- The moving shutter of a vacuum slit valve. It rises 44 mm to close a slot 336 × 38 mm.
- Datum: slot middle, gate shut; x along, y rearward, z up.
- Pocket: y = ±12, round ends centred at x = ±198. Above z = −22 it narrows to y = −4.5 to 12.
- Seats face down: a front ledge at z = −22, and an arch centred on y = 3.75. The arch's crown is at z = 21 out to x = ±174, with 65° flanks down to the ledge.
- A rubber bead 3 mm high, moulded on, is squeezed 0.7 mm when shut.
- Stem: flat at y = 1, from z = −69.5 to −35.5. M5 threads at z = −46 and −58.5; 4 mm dowels at (x, z) = (6.5, −39.5) and (−6.5, −65).
- Eight pads, 7 mm, pressed 3.5 deep with a 7.4 × 1.2 groove, standing 0.6 proud.
- Loads: 1.9 kN along y, either way; 2.1 kN down. Vacuum, plasma.

The seats lie in two planes, so the gate is stepped: a beam 22 mm thick with a front shoulder at z = −24.3, and a 14.5 mm blade behind it. Every bead-carrying face keeps 2.3 mm from its seat, measured at the bead.

It is milled from 6061-T6 plate and hard anodised against plasma.

End pads sit at x = ±172, beside the slot. Carried there alone, 1.9 kN gives 82 N·m and about 52 MPa, which is mild, but the middle bows 0.67 mm. Added to the 0.4 mm of pad play, that exceeds the 1 mm to the wall. So each face has two more pads at x = ±60 on the beam.

The 10 mm hub lies on the stem's flat and ends 0.5 mm above the stem's shoulder. The dowels therefore set the height and can carry the thrust alone: 2,100 N over two 4 mm pins is 84 MPa. Screw and dowel holes go right through, so no gas is trapped.

The part in build123d (millimetres):

```python
"""Gate."""

from math import radians, tan
from build123d import *

BODY_W = 468
BODY_H = 148
EDGE_R = 2
RUN_X = 198
POCKET_W, SEAT_W, SEAT_FILLET = 24, 16.5, 8  # the arch is a trough, cut along the seal line by a ball mill of 16
SEAT_Y = (POCKET_W - SEAT_W) / 2
LEDGE_Z, ARCH_Z, ARCH_X, ARCH_ANGLE, ARCH_R, FOOT_R = -22, 21, 174, 65, 12, 5  # seat under and over the slot
GATE_T, BLADE_T, RIM_T, GATE_LOW = 22, 14.5, 9, -35
STEP_Y = GATE_T / 2 - BLADE_T
SEAT_GAP = 2.3  # 1600 N squeeze the ridge by 23%; 19% are left when the valve's mechanical lock alone holds the gate shut
SHOULDER_Z = LEDGE_Z - SEAT_GAP
HUB_W, HUB_Y, HUB_LOW, HUB_R = 26, 1, -69, 5.5
GATE_SCREWS, GATE_SINK = [(0, -46), (0, -58.5)], (11.5, 6.4)  # M5 and its counterbore
GATE_DOWELS, GATE_DOWEL = [(6.5, -39.5), (-6.5, -65)], (4, 12)  # they centre and level the gate on the stem
PAD_D = 7
PAD_DEEP = 3.5
PAD_GROOVE = (7.4, 1.2)
BLADE_PADS, BEAM_PADS = [(-172, -6), (172, -6)], [(-60, -29.5), (60, -29.5)]
SLIP = 0.02
CLEAR = {3: 3.4, 4: 4.5, 5: 5.5, 6: 6.6, 8: 9}
UP, DOWN = (Align.CENTER, Align.CENTER, Align.MIN), (Align.CENTER, Align.CENTER, Align.MAX)


def on_y(y, points):
    return [(x, y, z) for x, z in points]


def holes(points, along, d, depth):
    with Locations(*[Plane(origin=p, z_dir=along) for p in points]):
        Cylinder(d / 2, depth, align=UP, mode=Mode.SUBTRACT)


def arch_corners(gap):
    """Corners (x, z, radius) of the seat's arch from left to right, or of a line that lies gap under it."""
    top = ARCH_X - gap * tan(radians(ARCH_ANGLE / 2))
    foot = top + (ARCH_Z - LEDGE_Z) / tan(radians(ARCH_ANGLE))
    right = [(top, ARCH_Z - gap, ARCH_R - gap), (foot, LEDGE_Z - gap, FOOT_R + gap)]
    return [(-x, z, r) for x, z, r in reversed(right)] + right


def rounded_line(corners, close=False):
    with BuildLine(Plane.XZ) as line:
        FilletPolyline(*[c[:2] for c in corners], radius=[c[2] for c in (corners if close else corners[1:-1])], close=close)
    return line.wire()


BACK = (0, 1, 0)
FORE = (0, -1, 0)
GATE_X = RUN_X + GATE_T / 2
GATE_END = [(GATE_X, SHOULDER_Z, 0), (GATE_X, GATE_LOW, 0), (HUB_W / 2, GATE_LOW, HUB_R), (HUB_W / 2, HUB_LOW, EDGE_R)]
GATE_OUTLINE = arch_corners(SEAT_GAP) + GATE_END + [(-x, z, r) for x, z, r in reversed(GATE_END)]
FRONT_PADS = on_y(STEP_Y, BLADE_PADS) + on_y(-GATE_T / 2, BEAM_PADS)
REAR_PADS = on_y(GATE_T / 2, BLADE_PADS + BEAM_PADS)
BLADE_TOP = arch_corners(SEAT_FILLET)[1:3]
BLADE_X = BLADE_TOP[1][0] + (BLADE_TOP[1][1] - SHOULDER_Z) / tan(radians(ARCH_ANGLE))
BLADE_OUTLINE = [(-BLADE_X, SHOULDER_Z, HUB_R), *BLADE_TOP, (BLADE_X, SHOULDER_Z, HUB_R), *GATE_OUTLINE[4:]]


def gate_form():
    with BuildPart() as gate:
        extrude(Face(rounded_line(BLADE_OUTLINE, close=True)), GATE_T / 2, both=True)
        extrude(Pos(Y=SEAT_Y) * Face(rounded_line(GATE_OUTLINE, close=True)), RIM_T / 2, both=True)
        with BuildSketch():
            SlotCenterToCenter(2 * RUN_X, GATE_T)
        extrude(amount=BODY_H, both=True, mode=Mode.INTERSECT)
        for y, z, side in ((STEP_Y, SHOULDER_Z, UP), (HUB_Y, GATE_LOW, DOWN)):
            with Locations((0, y - GATE_T / 2, z)):
                Box(BODY_W, GATE_T, BODY_H, align=side, mode=Mode.SUBTRACT)
    return gate.part


with BuildPart() as gate:
    add(gate_form())
    holes(on_y(GATE_T / 2, GATE_SCREWS), FORE, CLEAR[5], BLADE_T)
    holes(on_y(GATE_T / 2, GATE_SCREWS), FORE, *GATE_SINK)
    holes(on_y(HUB_Y, GATE_DOWELS), BACK, GATE_DOWEL[0] + SLIP, BLADE_T)
    for pads, way in ((FRONT_PADS, BACK), (REAR_PADS, FORE)):
        holes(pads, way, PAD_D, PAD_DEEP)
        holes([Vector(p) + Vector(way) * (PAD_DEEP - PAD_GROOVE[1]) for p in pads], way, *PAD_GROOVE)

result = gate.part
```
